On each side of a glass lifter's tilting head, one block joins three things: the tilt pin, the hub plate and a side plate that brings in the actuator's push.

Heights are from the tilt axis. The hub plate's face is 26 mm in front of that axis. It offers holes for M12 screws at -132, -60, 60 and 110, and 8 mm dowels at -96 and 85 that enter the block by 12. The pin is 20 mm and passes through the block. A screw through its flange, 15.5 above the axis, must stop it turning. The side plate lies on the outer face, with M16 bolts at -104 and 143 in line with the axis.

The pin carries up to 14 kN from an arm beside the block's inner face, centred 24.5 mm from the block's middle, and the side plate brings in up to 2.0 kN m about the axis. Fixed tubes end 186 above the axis. The left and right blocks should be interchangeable. Outdoors; 80 a year.

Everything here is a straight hole in a plain bar, so I saw S355 flat bar, 25 x 50, to 317 long and drill it in a jig. It runs from -150 to 167, which holds all the screws and stays below the fixed tubes.

With the front face on the hub plate, the 50 mm depth leaves 14 mm of steel behind the pin's reamed bore. The pin bears with 14,000 / (20 x 25) = 28 MPa on average. Its overhang adds 6 x 14,000 x 24.5 / (20 x 25 x 25) = 165 MPa at the inner edge, so the peak there is 193 MPa, below the steel's yield of 345 MPa.

The four M12 threads are 26 deep, more than twice their diameter. The outer two are 242 apart, so 2.0 kN m pulls them with about 8 kN. The M16 threads go right through. The dowel bores are reamed 0.02 under size for a press fit and are 14 deep.

The M5 thread for the pin's flange is cut in both side faces, 8 deep, so one piece serves left and right.

The part in OpenSCAD (millimetres):

```openscad
// Tilt block.
//
// x and y start from the middle of the bar, and +y faces the hub plate. z is the height from the tilt axis, which lies at y = -1.
// TILT_Y and HUB_Y are places on the whole lifter; only the 26 between them counts here.

$fn = 96;
eps = 0.01;

PLATE = 12;  // thickness of the hub plate
TILT_Y = 89;
PIVOT = 20;
PIN_LOCK = 15.5;
BLOCK_W = 25;
BLOCK_D = 50;
BLOCK_H = [-150, 167];
BLOCK_DOWEL = 8;
BLOCK_DOWELS = [-96, 85];
DOWEL_L = 24;
BLOCK_SCREWS = [-132, -60, 60, 110];
SIDE_BOLTS = [-104, 143];
HUB_Y = 115;
PITCH = [[5, 0.8], [12, 1.75]];
SIDES = [-1, 1];

BLOCK_Y = HUB_Y - BLOCK_D / 2;

// Diameter of the hole that a tap follows.
function tap_drill(d) = round((d - lookup(d, PITCH) + 0.001) * 10) / 10;

module bore(d, depth) {
    translate([0, 0, -eps])
        cylinder(d = d, h = depth + eps);
}

module blind_tap(d, depth) {
    bore(d, depth);
    bore(tap_drill(d), depth + 3 * lookup(d, PITCH));
}

// A hole along x through the bar.
module across(y, z, d) {
    translate([0, y, z])
        rotate([0, 90, 0])
            cylinder(d = d, h = BLOCK_W + 2 * eps, center = true);
}

// Places a bore on the face towards the hub plate, going in along -y.
module from_hub(z) {
    translate([0, BLOCK_D / 2, z])
        rotate([90, 0, 0])
            children();
}

difference() {
    translate([-BLOCK_W / 2, -BLOCK_D / 2, BLOCK_H[0]])
        cube([BLOCK_W, BLOCK_D, BLOCK_H[1] - BLOCK_H[0]]);

    for (h = BLOCK_DOWELS)
        from_hub(h) bore(BLOCK_DOWEL - 0.02, DOWEL_L - PLATE + 2);

    for (s = SIDES)
        translate([s * BLOCK_W / 2, TILT_Y - BLOCK_Y, PIN_LOCK])
            rotate([0, -s * 90, 0])
                blind_tap(5, 8);

    across(TILT_Y - BLOCK_Y, 0, PIVOT);

    for (h = SIDE_BOLTS)
        across(TILT_Y - BLOCK_Y, h, 16);

    for (h = BLOCK_SCREWS)
        from_hub(h) blind_tap(12, 26);
}
```
